- Sits behind the front sheet of a small robot's hull. It holds six lamps in place and serves as the nut for the camera's nose piece.
- Datum: the camera axis and the inside of the sheet.
- The nose piece has an M12 × 1 thread that reaches 5.5 mm past the sheet's inside.
- Lamps: 5 mm LEDs at 14, 23 and 32 mm to either side, with a 5.8 mm flange 1 mm thick. The flange's front must stop 2.5 mm behind the sheet.
- Sponge gaskets seal the lamp holes. They are 1.5 mm thick and should be squeezed to 1 mm.
- A circuit board is fixed to the back with two M2.5 × 6 screws at ±27.5 mm, 7 mm below the axis. A lead is soldered to it 14 mm to one side, at the same height.
- It enters the hull through a gap 72.6 mm wide.
- Outside is hosed down.
- 5 a year.

Gasket squeeze should not depend on how hard the fitter turns the nose piece. So a land 17 mm wide in the middle of the bar stands 1 mm proud and is drawn hard against the sheet. The gaskets on either side are then squeezed from 1.5 to 1 mm every time.

I mill the bar from 6061, 72 × 18.4 mm, which just passes the 72.6 mm gap. It is 5 mm thick, or 6 mm at the land, so the nose piece's thread ends inside it.

Each LED drops into a 6.2 mm pocket from the back, 3.5 mm deep. Its flange stops on the 1.5 mm that is left, and its lens goes on through a 5.2 mm hole. One more such pocket clears the soldered lead. Two M2.5 threads hold the board. Pockets and threads are cut from the back in one clamping, and the front is then faced down beside the land.

CAD program (FreeCAD, mm):

```python
"""Light bar. The nut of the camera nose and the seat of the LEDs; its back is z = 0."""

import FreeCAD as App
import Part
from FreeCAD import Vector

LEFT, RIGHT = -1, 1
SIDES = (LEFT, RIGHT)
SHEET_T = 1.52
GASKET_SET = 1
LED_Y0 = 14
LED_STEP = 9
LED_PROUD = 3.6
LEDS = [side * (LED_Y0 + k * LED_STEP) for side in SIDES for k in range(3)]
LED_H = 8.6
LED_HOLE = 5.2
LED_POCKET = 6.2
NOSE_THREAD = 12
BAR_L, BAR_TOP, BAR_BOTTOM, BAR_T = 72, 7.4, -11, 5
LAND_W = 17  # the nose draws this land of the bar hard against the hull, which sets the squeeze of the gaskets beside it
BAR_FRONT = SHEET_T + GASKET_SET
LED_POCKET_DEPTH = round(BAR_FRONT + BAR_T - (LED_H - LED_PROUD - 1), 1)
BAR_SCREWS, LIGHT_LEAD = [(-27.5, -7), (27.5, -7)], (14, -7)


def hole(x, y, diameter):
    """A cutter right through the bar and its land."""
    return Part.makeCylinder(diameter / 2, BAR_T + GASKET_SET + 2, Vector(x, y, -1))


bar = Part.makeBox(BAR_L, BAR_TOP - BAR_BOTTOM, BAR_T, Vector(-BAR_L / 2, BAR_BOTTOM, 0))
bar = bar.makeFillet(2, [e for e in bar.Edges if e.BoundBox.ZLength > BAR_T / 2])
land = Part.makeBox(LAND_W, BAR_TOP - BAR_BOTTOM, BAR_T + GASKET_SET, Vector(-LAND_W / 2, BAR_BOTTOM, 0))
bar = bar.fuse(land).removeSplitter()

holes = [hole(0, 0, NOSE_THREAD)]
holes += [hole(y, 0, LED_HOLE) for y in LEDS]
holes += [hole(x, y, 2.5) for x, y in BAR_SCREWS]
bar = bar.cut(holes)

pockets = [
    Part.makeCylinder(LED_POCKET / 2, LED_POCKET_DEPTH + 1, Vector(x, y, -1))
    for x, y in [(y, 0) for y in LEDS] + [LIGHT_LEAD]
]
bar = bar.cut(pockets)

result = bar.removeSplitter()
Part.show(result)
```
